Four of these hold a HEPA filter against its seat in an air shower's plenum. The datum is the filter's centre on the seat's face.

- The filter is 610 mm square and 69 mm deep, with a rim 20 mm wide. Frames from 65 to 70 mm deep must also fit.
- Its foam gasket is 6 mm thick and must end up squeezed to 4.2 mm.
- The filter can sit 2.5 mm off centre sideways.
- M6 studs stand on the seat 330 mm either side of the centre, 190 mm above and below it. Each has a weld collar 7.5 mm across and 1 mm high.
- Free room: out to 380 mm from the centre, and 150 mm from the seat.
- Air at up to 600 Pa pushes the filter off its seat: 600 × 0.605² = 220 N, or 55 N a clamp. The gasket's push comes on top and is still to be measured.
- Filters are changed by hand from the front.
- Make 1,600 a year.

Frames vary by 5 mm in depth, yet the gasket must always end at 4.2 mm. A fixed hook can't do that, so the clamp carries an adjustable M6 screw.

It is a Z of 3 mm sheet, 60 mm wide. The foot sits on the stud. Its 8 mm hole clears the weld collar, so the foot lies flat. The upright stands 6 mm from the filter's edge, which leaves 3.5 mm when the filter is off centre.

The toe's underside is 80.2 mm above the seat, 7 mm over a 69 mm frame. An 8.7 mm hole takes a pressed-in M6 nut, 295 mm from the filter's centre, so the screw bears on the middle of the rim.

The foot is weakest across the stud hole, where the screw's lever is 35 mm. The air's 55 N gives 55 × 35 / 78 = 25 MPa. The gasket adds in proportion, so its force has to be tested.

Galvanised sheet, laser cut and folded, needs no coating afterwards.

The part in build123d (millimetres):

```python
"""Filter clamp. Its foot seats on the filter wall; the screw in its toe is turned in until the gasket is squeezed by 30%, and locked.
The origin is the stud's axis on the seat's face, 330 mm to the side of the filter's centre and 190 mm above or below it; +X points away from the filter, +Z off the seat."""

import math
from build123d import *

T3 = 3
CLINCH_HOLE = {5: 6.4, 6: 8.7}
STUD_FLANGE = {4: 5.5, 5: 6.5, 6: 7.5, 8: 9}
STUD_HOLE = {d: flange + 0.5 for d, flange in STUD_FLANGE.items()}
HEPA_W, HEPA_D, HEPA_RIM = 610, 69, 20  # EN 1822 panel, 610 x 610 x 69
HEPA_GAP = 4.2
CLAMP_Y = 330
CLAMP_W = 60
CLAMP_PLAY = 6
CLAMP_HEEL = 14
CLAMP_TOE = 27
CLAMP_LIFT = 7
CLAMP_H, CLAMP_SCREW_X = HEPA_GAP + HEPA_D + CLAMP_LIFT, (HEPA_W - HEPA_RIM) / 2 - CLAMP_Y


def strip(path, t, radii=()):
    """Section of folded sheet. The path runs along one face, with the metal on its left; radii: inside, bend by bend."""
    points = [Vector(*p) for p in path]
    ways = [(b - a).normalized() for a, b in zip(points, points[1:])]
    lefts = [Vector(-w.Y, w.X) for w in ways]
    with BuildSketch(mode=Mode.PRIVATE) as section:
        with BuildLine():
            for depth in (0, t):
                here = points[0] + lefts[0] * depth
                for k, (a, b) in enumerate(zip(ways, ways[1:])):
                    turn = math.atan2(a.cross(b).Z, a.dot(b))
                    setback = ((radii[k] if radii else t) + t * (turn > 0)) * math.tan(abs(turn) / 2)
                    start = points[k + 1] - a * setback + lefts[k] * depth
                    Line(here, start)
                    here = points[k + 1] + b * setback + lefts[k + 1] * depth
                    TangentArc(start, here, tangent=a)
                Line(here, points[-1] + lefts[-1] * depth)
            Line(points[0], points[0] + lefts[0] * t)
            Line(points[-1], points[-1] + lefts[-1] * t)
        make_face()
    return section.sketch


def holes(plane, places, d, reach):
    """Cuts round holes through whatever lies within reach of the plane."""
    with BuildSketch(plane, mode=Mode.PRIVATE) as circles:
        with Locations(*places):
            Circle(d / 2)
    extrude(circles.sketch, amount=reach, both=True, mode=Mode.SUBTRACT)


web = HEPA_W / 2 + CLAMP_PLAY - CLAMP_Y
with BuildPart() as clamp:
    extrude(Plane.XZ * strip([(web - CLAMP_TOE, CLAMP_H), (web, CLAMP_H), (web, 0), (CLAMP_HEEL, 0)], T3), amount=CLAMP_W / 2, both=True)
    holes(Plane.XY, [(0, 0)], STUD_HOLE[6], T3)
    holes(Plane.XY.offset(CLAMP_H), [(CLAMP_SCREW_X, 0)], CLINCH_HOLE[6], T3)

result = clamp.part
```
